A survey aircraft carries its camera on soft mounts, and we need the piece that joins the two. Positions are from the centre of the camera's top face.

- Camera: top face 110 x 62 mm, four M3 threads at ±35, ±20 mm, mass 0.5 kg. It hangs below.
- The camera's plug, 8 x 4 mm, enters the middle of its top face and is fitted from above.
- Mounts: four gel pillars, 10 mm across, with M3 threads in their tops at ±66, ±23 mm. Each has a stiffness of 3 N/mm.
- The tops of the pillars and of the camera are level.
- Other payloads up to 1.6 kg use the same threads; landings reach 4 g.
- The camera on its mounts should stay below 30 Hz, well under the rotors' 80 Hz.
- 120 a year; dry, -10 to 45 °C.

Pillars and camera end at one level, so a flat plate does the job: 6061-T6, 2 mm thick, laser-cut and tumbled. It measures 144 x 58 mm, which leaves 6 mm from the mounts' hole centres to the edges. All eight holes are 3.4 mm for M3.

The middle has a 54 x 42 mm window, through which the plug goes in. Two more windows of 20 x 32 mm lie between the camera's screws and the mounts and save mass. The plate weighs about 26 g.

The weakest section is beside the middle window, where 16 mm of width remains. At 4 g, 1.6 kg pulls with 63 N, half of it to each end. If the payload lends no stiffness, the moment is 31.4 N × 31 mm = 973 N mm over 10.7 mm³, or 91 MPa; 6061-T6 yields above 240.

Camera and plate on 12 N/mm ride at √(12,000 / 0.526) / 2π = 24 Hz.

The part in build123d (millimetres):

```python
"""Payload plate."""

from build123d import *

M3_CLEAR = 3.4
DAMPER_GRID = (132, 46)
CAMERA_GRID = (70, 40)
PLATE_T = 2

with BuildPart() as part:
    with BuildSketch():
        RectangleRounded(DAMPER_GRID[0] + 12, DAMPER_GRID[1] + 12, 6)
        for pitch in (DAMPER_GRID, CAMERA_GRID):
            with GridLocations(*pitch, 2, 2):
                Circle(M3_CLEAR / 2, mode=Mode.SUBTRACT)
        RectangleRounded(54, 42, 8, mode=Mode.SUBTRACT)
        with GridLocations(100, 0, 2, 1):
            RectangleRounded(20, 32, 6, mode=Mode.SUBTRACT)
    extrude(amount=PLATE_T)

result = part.part
```
